Two angular contact bearings stand back to back on a spindle shaft that turns at 24,000 rpm. This ring keeps their inner rings apart; a second ring, 41 mm inside, does the same for the outer rings and will be made to whatever length you choose.

- Shaft journal: 25.002 mm.
- Bearings: 12 mm wide, 36 mm pitch circle, 15 degree contact angle. The inner rings' faces run from 26 to 32.2 mm across.
- The pair is preloaded to about 125 N, and any difference in length between the two spacers changes that.
- The pair must resist tilting under 400 N sideways.
- A nut clamps the stack endwise.

Length and parallel faces matter here; the rest is a plain ring. I turn it from 100Cr6 tube, harden it so the faces keep their size under the clamp, and grind it together with its outer partner to within 0.002 mm.

I choose 6 mm. Back to back, the contact lines of two touching bearings meet the axis 12 + 36 x tan 15° = 22 mm apart. The spacer makes that 28 mm, so the pair resists tilting better.

The outside is 30 mm, inside the bearing rings' edge and far from the outer spacer. The bore is 25.1 mm, so the ring slides on without touching the ground journal hard. It can then sit 0.05 mm off centre; at 10 g and 24,000 rpm that pulls with about 3 N, which I accept. Edges are chamfered 0.2 mm.

The model, in build123d:

```python
"""Inner spacer."""

from build123d import *

B7005 = (25, 47, 12, 6.4, 15)
FRONT_BORE, FRONT_OD, FRONT_W = B7005[:3]
SPACER_L = 6
COLLAR_D = 30


def half_section(outside, inside):
    Polygon(*[(d / 2, z) for d, z in outside + inside[::-1]], align=None)


def ring_faces(d, bore, length, edge):
    """Outside and bore of a plain ring with chamfered edges."""
    return ([(d - 2 * edge, length), (d, length - edge), (d, edge), (d - 2 * edge, 0)],
            [(bore + 2 * edge, length), (bore, length - edge), (bore, edge), (bore + 2 * edge, 0)])


INNER_SPACER = ring_faces(COLLAR_D, FRONT_BORE + 0.1, SPACER_L, 0.2)
faces = INNER_SPACER

with BuildPart() as ring:
    with BuildSketch(Plane.XZ):
        half_section(*faces)
    revolve(axis=Axis.Z)

result = ring.part
```
